The rear bay of our laser cutter's welded bed is open below, and at deck level only a light tie closes its end. Please design the member that joins the middle of this tie to the heavy cross member in front of it, so that the bay does not rack sideways.

The gap between the two faces is 380 mm. The tie is 80 wide and 50 high, the cross member 300 high; their tops are flush, and yours must be flush too. Space below the tie's underside belongs to the laser source. Take the full sideways thrust of the cutting carriage, 1600 N, at the tie's end. The finished bed goes through a stress-relieving furnace. 200 a year.

The load is sideways, so the width matters and the height only has to match the tie. I lay a 160 x 50 x 4 rectangular tube flat between the two faces. Treated as a cantilever with all the thrust at its end, it sees 1600 × 0.38 = 608 Nm on a section modulus of 57.5 cm³, with the rounded corners taken off, or about 11 N/mm². The 160 mm width also gives long welds at both ends, which is what resists racking.

S235 tube welds to the rest of the bed without fuss and needs only a saw cut at 380. With both ends welded shut, the air inside would have no way out in the furnace, so a 9 mm vent goes through the lower wall, where no slag or water can run in. Paint comes with the bed.

CAD program (build123d, mm):

```python
"""Bay spine."""

import math
from build123d import *

RIGHT = (1, 0, 0)
FRONT = (0, 1, 0)
UP = (0, 0, 1)
DOWN = (0, 0, -1)
CUT = Mode.SUBTRACT


def facing(point, way):
    return Plane(point, z_dir=way).location


REAR_Y = 75
END_PLATE = 10
LIGHT_WALL = 4
CROSS_Y = 620
CROSS_W = 150
DUCT_W = 160
BAY_Y0, BAY_Y1 = REAR_Y + END_PLATE, CROSS_Y - CROSS_W / 2
TIE_W, TIE_H = 80, 50
VENT = 9


def rod(d, length, *starts, way=UP, mode=Mode.ADD):
    with Locations(*[facing(start, way) for start in starts or [(0, 0, 0)]]):
        Cylinder(d / 2, length, align=(Align.CENTER, Align.CENTER, Align.MIN), mode=mode)


def outline(points):
    """A sketch through corners (u, v) or (u, v, radius)."""
    if sum(a[0] * b[1] - b[0] * a[1] for a, b in zip(points, points[1:] + points[:1])) < 0:
        points = points[::-1]
    with BuildSketch() as sketch:
        Polygon(*[p[:2] for p in points], align=None)
        for radius in sorted({p[2] for p in points if len(p) > 2 and p[2]}):
            rounded = [p[:2] for p in points if p[2:] == (radius,)]
            fillet([v for v in sketch.vertices() if any(math.dist((v.X, v.Y), p) < 0.001 for p in rounded)], radius)
    return sketch.sketch


def oblong(u0, u1, v0, v1, radius=0):
    return [(u0, v0, radius), (u1, v0, radius), (u1, v1, radius), (u0, v1, radius)]


def centred(w, h, radius=0, at=(0, 0)):
    return oblong(at[0] - w / 2, at[0] + w / 2, at[1] - h / 2, at[1] + h / 2, radius)


def prism(axis, start, end, *outlines, mode=Mode.ADD):
    """Extrudes outlines along an axis; they are drawn in (y, z), (x, z) or (x, y)."""
    plane, way = {"x": (Plane.YZ.offset(start), RIGHT), "y": (Plane.XZ.offset(-start), FRONT), "z": (Plane.XY.offset(start), UP)}[axis]
    extrude([plane * outline(points).face() for points in outlines], amount=end - start, dir=way, mode=mode)


def box_tube(axis, w, h, wall, length, vent=None):
    prism(axis, -length / 2, length / 2, centred(w, h, 1.5 * wall))
    prism(axis, -length / 2, length / 2, centred(w - 2 * wall, h - 2 * wall, wall / 2), mode=CUT)
    if vent:
        rod(VENT, w + h, way=vent, mode=CUT)


with BuildPart() as spine:
    box_tube("y", DUCT_W, TIE_H, LIGHT_WALL, BAY_Y1 - BAY_Y0 - TIE_W, vent=DOWN)

result = spine.part
```
